Design the thumb's first segment for a prosthetic hand, 28 mm from joint axis to joint axis. At its root it lies between two round cheeks of 3 mm radius, 8.8 mm apart and 16 mm over both. At its far end it carries the thumb tip, whose round tongue is 7.3 mm wide. Both joints turn on 2 × 14 mm grooved pins that must grip the inner piece and run free in the outer. They bend 72° and 95° toward the palm side and stop straight. One 0.8 mm tendon passes 8.8 mm from the root axis and 6.2 mm from the other, pulling 52 N, or 157 N at stall. Elastic rings of 2 and 1.5 mm cord across the back, which lies 6 mm behind the axes, open the joints. A latex glove covers it all. The run is 30 a year.

Two joints close to each other leave little room on the palm side. Each bend is shared by two bevels, so this piece is cut at 36.5° at the root and 48° at the far end. With the palm side 11.5 mm from the axes, the cuts take 8.5 and 12.8 mm of the 28, and the bevels themselves are the stops. Square shoulders at the back stop the joints straight.

The root has an 8.3 mm tongue. The far end has cheeks 7.8 mm apart and 4.1 mm thick. At stall each cheek takes 79 N over 2 × 3.1 mm of pin, 13 MPa, which PLA bears.

The tendon runs in a slot 1.6 × 1.4 mm with mouths rounded to 3 mm, so it isn't bent over an edge. Hooks in the back hold the elastic rings.

It prints flat on its back, with layers along the thumb. The pin holes are drilled: 2 mm in the tongue, 2.1 mm in the cheeks.

The model, in OpenSCAD:

```openscad
// Thumb proximal.

$fn = 96;
eps = 0.01;

BACK = 6;  // joint axis to the back
EDGE = 1.2;  // chamfer along the back
BEVEL_PLAY = 0.5;  // degrees on each bevel: the two of a joint meet at the end of its range
JOINT_R = 3;  // each segment's round tongue lies between two round cheeks of the piece before it
JOINT_PLAY = 0.25;
JOINT_FLAT = 60;  // degrees of both that face the printer's bed are cut to a slope, which needs no support
HINGE_PIN_D = 2;
CHEEK_BORE = 2.1;  // its plain ends run in the cheeks
CHEEK_MOUTH = 2.7;
HOOK_W = 4;  // the elastic ring's hook and groove, and the slope that keeps it in
CORD_PLAY = 0.4;
HOOK_LEAN = 0.25;
CUSP = 0.9;
TENDON_D = 0.8;  // the line, its slot and the round mouths that it slides over
SLOT_W = 1.6;
SLOT_H = 1.4;
MOUTH_R = 3;

width = 16;
front = 11.5;  // joint axis to the palm side
length = 28;

// Hinges: full range in degrees, arm of the tendon, cord of the elastic ring, place of its hook
hinge = [72, 8.8, 2, 3.5];
next_hinge = [95, 6.2, 1.5, 3.2];

function full(h) = h[0];
function arm(h) = h[1];
function cord(h) = h[2];
function hook(h) = h[3];

function unit(v) = v / norm(v);

// The slope of the two bevels that close a joint.
function bevel_run(h) = tan(full(h) / 2 + BEVEL_PLAY);

// Half the gap between a joint's cheeks. The elastic ring lies in it, on the tongue.
function fork_gap(h) = HOOK_W / 2 + cord(h) + CORD_PLAY;

// Where a slot's front wall, at y, would break out of the bevel of the joint at z, it swings round to meet that bevel square.
// Gives a point outside and the corner to be rounded, as y and z. sense: 1 if the piece lies beyond the joint, -1 if before it.
function bell_mouth(y, z, sense, run, inward, radius) =
    let (
        out = unit([-run, -sense]),
        dir = unit(inward),
        turn = acos(-(out * dir)),
        reach = radius * tan(turn / 2),
        corner = [y, z - sense * y * run] + dir * reach / cos(turn)
    )
    [corner + out * (reach + 0.3), corner];

// The arc that rounds corner b between a and c.
function corner_arc(a, b, c, r, steps = 16) =
    let (
        u = unit(a - b),
        v = unit(c - b),
        half = acos(u * v) / 2,
        centre = b + unit(u + v) * r / sin(half),
        p = b + u * r / tan(half) - centre,
        q = b + v * r / tan(half) - centre,
        start = atan2(p[1], p[0]),
        sweep = sign(p[0] * q[1] - p[1] * q[0]) * (180 - 2 * half)
    )
    [for (i = [0:steps]) let (t = start + sweep * i / steps) centre + r * [cos(t), sin(t)]];

function fillet_polyline(p, r) = [
    p[0],
    for (i = [1:len(p) - 2]) each corner_arc(p[i - 1], p[i], p[i + 1], r),
    p[len(p) - 1]
];

function reversed(p) = [for (i = [len(p) - 1:-1:0]) p[i]];

// Extrudes a profile drawn as y and z to both sides of the middle.
module along_x(w) {
    rotate([90, 0, 90])
        linear_extrude(height = w, center = true)
            children();
}

// Flat on the back, round on the palm side.
module segment_sketch() {
    half = width / 2;
    hull() {
        translate([0, half - front]) circle(r = half);
        polygon([
            [half, half - front], [half, BACK - EDGE], [half - EDGE, BACK],
            [EDGE - half, BACK], [-half, BACK - EDGE], [-half, half - front]
        ]);
    }
}

// What is cut from the palm side of a segment's end, so that the joint can close. The two bevels are its stop.
module bevel(z, run) {
    outside = z - sign(run) * eps;
    along_x(20)
        polygon([[0, z], [0, outside], [-16, outside], [-16, z + 16 * run]]);
}

// A flat slot for the tendon, between two walls whose corners are rounded.
module line_slot() {
    run = bevel_run(hinge);
    far = bevel_run(next_hinge);
    y0 = TENDON_D / 2 - arm(hinge) - SLOT_H;
    y1 = -TENDON_D / 2 - arm(next_hinge);
    z0 = -y0 * run;
    z1 = length + y1 * far;
    along = [y1 - y0, z1 - z0];
    front_wall = concat(
        bell_mouth(y0, 0, 1, run, along, MOUTH_R),
        reversed(bell_mouth(y1, length, -1, far, -along, MOUTH_R))
    );
    rear_wall = [[y0 + SLOT_H, -1], [y0 + SLOT_H, z0], [y1 + SLOT_H, z1], [y1 + SLOT_H, length + 1]];
    along_x(SLOT_W)
        polygon(concat(
            fillet_polyline(front_wall, MOUTH_R),
            reversed(fillet_polyline(rear_wall, MOUTH_R))
        ));
}

module slot_sketch(turn, w) {
    hull()
        for (side = [-1, 1])
            translate([0, side * turn]) circle(d = w);
}

// A horseshoe in the back, beyond (1) or before (-1) a joint. What stands inside it is the ring's hook, and leans away from the joint.
module ring_groove(h, sense) {
    turn = hook(h) - HOOK_LEAN * cord(h) / 2;
    deep = BACK - JOINT_R;
    intersection() {
        translate([0, JOINT_R, 0])
            multmatrix([
                [1, 0, 0, 0],
                [0, 1, 0, 0],
                [0, sense * HOOK_LEAN, 1, 0],
                [0, 0, 0, 1]
            ])
                rotate([-90, 0, 0])
                    linear_extrude(height = deep + 0.1)
                        difference() {
                            slot_sketch(turn, 2 * fork_gap(h));
                            slot_sketch(turn, HOOK_W);
                        }
        translate([-10, 0, sense > 0 ? -1 : -19]) cube(20);
    }
}

// What is cut from the end that a segment is pinned to: the bed of its tongue, and the ring's groove.
module joint_seat(h) {
    r = JOINT_R + JOINT_PLAY;
    cusp_h = sqrt(pow(r, 2) - pow(JOINT_R - CUSP, 2)) + 0.1;
    ring_groove(h, -1);
    along_x(2 * fork_gap(h)) {
        circle(r = r);
        // no feather edge is left where bed and groove meet
        translate([JOINT_R - CUSP, -cusp_h]) square([CUSP + 0.1, cusp_h + eps]);
        // the straight joint stops on the shoulders, not on the hook
        translate([0, -JOINT_PLAY]) square([BACK + 1, JOINT_PLAY + eps]);
    }
}

// Round a joint's axis, as y and z: a cheek, which stands beyond (1) its piece, or a tongue, which stands before (-1) it.
module lug_sketch(sense) {
    difference() {
        circle(r = JOINT_R);
        translate([JOINT_R, 0])
            rotate(sense * JOINT_FLAT / 2)
                translate([0, -2 * JOINT_R]) square([JOINT_R, 4 * JOINT_R]);
    }
}

// Through both cheeks, with a lead-in at each end.
module cheek_bore() {
    side = [
        [CHEEK_BORE / 2, width / 2 - (CHEEK_MOUTH - CHEEK_BORE) / 2],
        [CHEEK_MOUTH / 2, width / 2],
        [CHEEK_MOUTH / 2, width / 2 + 0.5],
        [0, width / 2 + 0.5]
    ];
    rotate([0, 90, 0])
        rotate_extrude()
            polygon(concat(side, [for (p = reversed(side)) [p[0], -p[1]]]));
}

tongue = fork_gap(hinge) - JOINT_PLAY;

difference() {
    union() {
        difference() {
            linear_extrude(height = length) segment_sketch();
            bevel(length, -bevel_run(next_hinge));
            bevel(0, bevel_run(hinge));
        }
        translate([0, 0, length]) along_x(width) lug_sketch(1);
        along_x(width) lug_sketch(-1);
    }
    line_slot();
    translate([0, 0, length]) {
        joint_seat(next_hinge);
        cheek_bore();
    }
    ring_groove(hinge, 1);
    for (side = [-1, 1])  // the beds of the cheeks that it lies between
        translate([side * (tongue + width / 2), 0, 0])
            along_x(width) circle(r = JOINT_R + JOINT_PLAY);
    along_x(2 * tongue + 1) circle(d = HINGE_PIN_D);
}
```
